- The moving iron of one side of a brake magnet. Datum: its inner face at rest, z outwards; it moves 3 mm outwards.
- Slides in a PTFE-lined bush, bore 70, from z = 4 to 19.
- Stops on a 0.3 mm brass washer, 66 across, whose face is at z = 60.5. Behind it is a 70 mm pole.
- Push rod: 16 mm with a 12.04 x 25 tenon, seated at z = 39.5.
- Thrust pad on the inner face: 30 mm head, 12.04 x 9 stem.
- Return spring round the rod: 22 outside, from z = 39.5 to the washer.
- Must pull 2,270 N with 2.3 mm between iron faces.
- Air must not slow it. Up to 115 °C beside the coil.
- 6,000 a year.

Pull comes from face area, so the plunger fills its bush: 69.94 mm, with 0.06 of play. With pocket, vents and chamfers taken off, 3,220 mm² remain, and 2,270 N needs 1.33 T. Annealed soft magnetic iron, DT4, carries that easily.

It is turned, ground on the outside so it runs smoothly in the lining, and nickel-plated.

The length is 57.5 mm, which leaves exactly the 3 mm stroke before the washer. At full stroke the inner face is at z = 3, so the bush is still covered, with 0.5 mm to spare beyond the chamfer.

A pocket of 23 x 18 mm houses the spring with 0.5 mm all round. The 12 mm bore runs on through the rest, so one reamed hole takes both the rod's tenon and the pad's stem.

Two 6 mm air holes run the full length at 24 mm radius, clear of both pad and pocket.

CAD program (OpenSCAD, mm):

```openscad
// Plunger.

$fn = 192;

EDGE = 0.5;
POLE_D = 70;
PLUNGER_L = 57.5;
PLUNGER_PLAY = 0.06;
POCKET_D = 23;
POCKET_L = 18;
VENT_D = 6;
VENT_R = 24;
TENON_D = 12;

eps = 0.01;

// Half section: x is the radius, y the height.
module plunger_profile() {
    outer_r = (POLE_D - PLUNGER_PLAY) / 2;
    pocket_r = POCKET_D / 2;
    tenon_r = TENON_D / 2;
    floor_z = PLUNGER_L - POCKET_L;

    polygon([
        [tenon_r + EDGE, 0],
        [outer_r - EDGE, 0],
        [outer_r, EDGE],
        [outer_r, PLUNGER_L - EDGE],
        [outer_r - EDGE, PLUNGER_L],
        [pocket_r + EDGE, PLUNGER_L],
        [pocket_r, PLUNGER_L - EDGE],
        [pocket_r, floor_z],  // The pocket's wall meets its floor in a sharp edge.
        [tenon_r + EDGE, floor_z],
        [tenon_r, floor_z - EDGE],
        [tenon_r, EDGE]
    ]);
}

module plunger() {
    difference() {
        rotate_extrude()
            plunger_profile();

        for (angle = [90, 270])
            rotate([0, 0, angle])
                translate([VENT_R, 0, -eps])
                    cylinder(d = VENT_D, h = PLUNGER_L + 2 * eps);
    }
}

plunger();
```
